Needed: a bracket that holds the moving end of a cable chain behind a gantry's box beam, and draws the chain along with it.

- Datum: the beam's upright rear face, at the height of the chain bracket's base.
- Beam: M6 threads 38 mm below the datum, 35 mm to each side of the chain's middle. The face ends 65 mm below the datum.
- Chain end bracket: 104 mm wide and 40 mm long, lying from 62 to 102 mm behind the face. It has two M4 threads in its base, on the chain's middle line, 72.3 and 92.3 mm behind the face.
- Load: allow 100 N, up or down, at the chain bracket's middle.
- Speed 250 mm/s, with frequent reversals.
- Quantity: ten a year.

This is an angle with one bend. At ten a year, laser and press brake need no tool of their own. I take 3 mm 5052 sheet, which bends without cracking at a 4 mm inside radius and needs no paint.

The shelf is 103 mm deep, just past the chain bracket's end, and 116 mm wide, 6 mm more than the bracket on each side. The leg hangs 55 mm down the beam, which takes in the M6 holes and stays 10 mm above the face's lower end.

The load acts 82 mm out. Bending stress in the leg, across the two 6.6 mm holes, is 100 x 82 / ((116 - 13.2) x 3.04² / 6) = 52 MPa, about a quarter of what the sheet yields at. Shelf and leg together give 2 to 3 mm, which a cable chain doesn't notice, so I add no gusset.

The chain is screwed on from below, through two 4.5 mm holes.

CAD program (build123d, mm):

```python
"""Chain shelf. It carries the Y chain's moving end behind the box beam.

Drawn upside down: x = 0 is the beam's rear face, z = 0 the shelf's top, on which the chain's bracket stands, and the leg that hangs in use points to +z."""

from build123d import *

METRIC = {3: (0.5, 3.4, 5.5, 2.5, 6.5), 4: (0.7, 4.5, 7, 3, 8), 5: (0.8, 5.5, 8.5, 4, 9.5), 6: (1, 6.6, 10, 5, 11), 8: (1.25, 9, 13, 6, 14.5),
          10: (1.5, 11, 16, 8, 17.5), 12: (1.75, 13.5, 18, 10, 20), 16: (2, 17.5, 24, 14, 26), 24: (3, 26, 36, 19, 40)}
PLATE_1 = 1.21
PLATE_3 = 3.04
PLATE_13 = 12.7
BEND_R = {PLATE_1: 1.6, PLATE_3: 4}  # inside
BOX_DEPTH = 120
CHAIN_HOLES = (-10, 10)
Y_CHAIN_HEAD = 215
BOX_BACK, SHELF, SHELF_HOLES = PLATE_13 + BOX_DEPTH, (103, (55, 0), 116), [(-35, 38), (35, 38)]


def on_x(x, points, way=1):
    """Seats at (y, z) on a face that looks along x."""
    return [Location(Plane((x, y, z), z_dir=(way, 0, 0))) for y, z in points]


def on_z(z, points, way=1):
    """Seats at (x, y) on a face that looks along z."""
    return [Location(Plane((x, y, z), z_dir=(0, 0, way))) for x, y in points]


def bore(seats, diameter, depth):
    with Locations(*seats):
        Cylinder(diameter / 2, depth, align=(Align.CENTER, Align.CENTER, Align.MAX), mode=Mode.SUBTRACT)


def clearance(seats, size, depth, counterbore=0):
    bore(seats, METRIC[size][1], depth)
    if counterbore:
        bore(seats, METRIC[size][4], counterbore)


def folded(width, legs, length, thickness):
    """Sheet along y about its middle: a web on z = 0 from x = 0 to width, and the legs that stand up at its edges."""
    radius, top = BEND_R[thickness], max(legs)
    x0, x1 = 0 if legs[0] else -top, width if legs[1] else width + top
    with BuildPart() as sheet:
        with BuildSketch(Plane.XZ):
            with Locations(((x0 + x1) / 2, top)):
                RectangleRounded(x1 - x0, 2 * top, radius + thickness)
                RectangleRounded(x1 - x0 - 2 * thickness, 2 * (top - thickness), radius, mode=Mode.SUBTRACT)
            Rectangle(width, top, align=Align.MIN, mode=Mode.INTERSECT)
            for x, leg in zip((0, width), legs):
                with Locations((x, leg or thickness)):
                    Rectangle(width / 2, top, align=(Align.CENTER, Align.MIN), mode=Mode.SUBTRACT)
        extrude(amount=length / 2, both=True)
    return sheet.part


with BuildPart() as shelf:
    add(folded(*SHELF, PLATE_3))
    clearance(on_x(PLATE_3, SHELF_HOLES), 6, PLATE_3)
    clearance(on_z(PLATE_3, [(Y_CHAIN_HEAD + x - BOX_BACK, 0) for x in CHAIN_HOLES]), 4, PLATE_3)

result = shelf.part
```
